One blower casing serves two models, so it has a port that the two-stage model doesn't use. Close that port for good, airtight.

- The port face is flat: a Ø63 disc, Ø55 in the bore, with two rounded ears 16 mm wide. In each ear is an M8 thread, 14 mm deep, 41.5 mm from the port's centre.
- A fibre gasket lies between, Ø67 with ears 18 mm wide, and 0.7 mm thick when squeezed. It must be pressed evenly all round, although there are only two screws.
- M8 x 20 screws are already used nearby and are preferred.
- Pressure behind it: up to 0.57 bar above the surroundings, or 0.43 bar below.
- Workshop dust, -15 to 40 °C, vibration from a 2,900 rpm rotor.
- Make 3,000 a year, at little cost and with no tooling.

A flat lid on two screws tends to bow between them and leak at the sides, so stiffness decides this part. I cut it by laser from 8 mm S235 plate, which needs no tooling, then tumble the edges and paint it.

Pressure pushes with at most 57,000 Pa x 0.0035 m² = 200 N, even if it creeps under the gasket to the Ø67 edge. Taken as a beam between screws 83 mm apart, the plate sees about 6 MPa and bows by roughly 0.004 mm. That is far less than the gasket's own squeeze. The pull of the screws bows the plate more, so the seal has to be tested.

The thickness also suits the preferred screws: 20 - 8 - 0.7 leaves 11.3 mm in a thread 14 mm deep.

The outline repeats the gasket's, so the gasket is covered everywhere. Two Ø9 holes give the M8 screws 0.5 mm of play all round. Both sides are the same, so it fits either way up.

CAD program (OpenSCAD, mm):

```openscad
// Port cover.

$fn = 96;

CLEAR = 9; // M8
PORT_SCREWS = 83;
PAD_D = 67;
EAR_D = 18;
PORT_COVER_T = 8;
EAR_FILLET = 8;
eps = 0.01;

module at_screws() {
    for (x = [-PORT_SCREWS / 2, PORT_SCREWS / 2])
        translate([x, 0]) children();
}

// The cover's outline, the same as the gasket's.
module pad_outline() {
    offset(r = -EAR_FILLET) offset(delta = EAR_FILLET)
        union() {
            circle(d = PAD_D);
            hull() at_screws() circle(d = EAR_D);
        }
}

difference() {
    linear_extrude(PORT_COVER_T) pad_outline();
    at_screws()
        translate([0, 0, -eps])
            cylinder(d = CLEAR, h = PORT_COVER_T + 2 * eps);
}
```
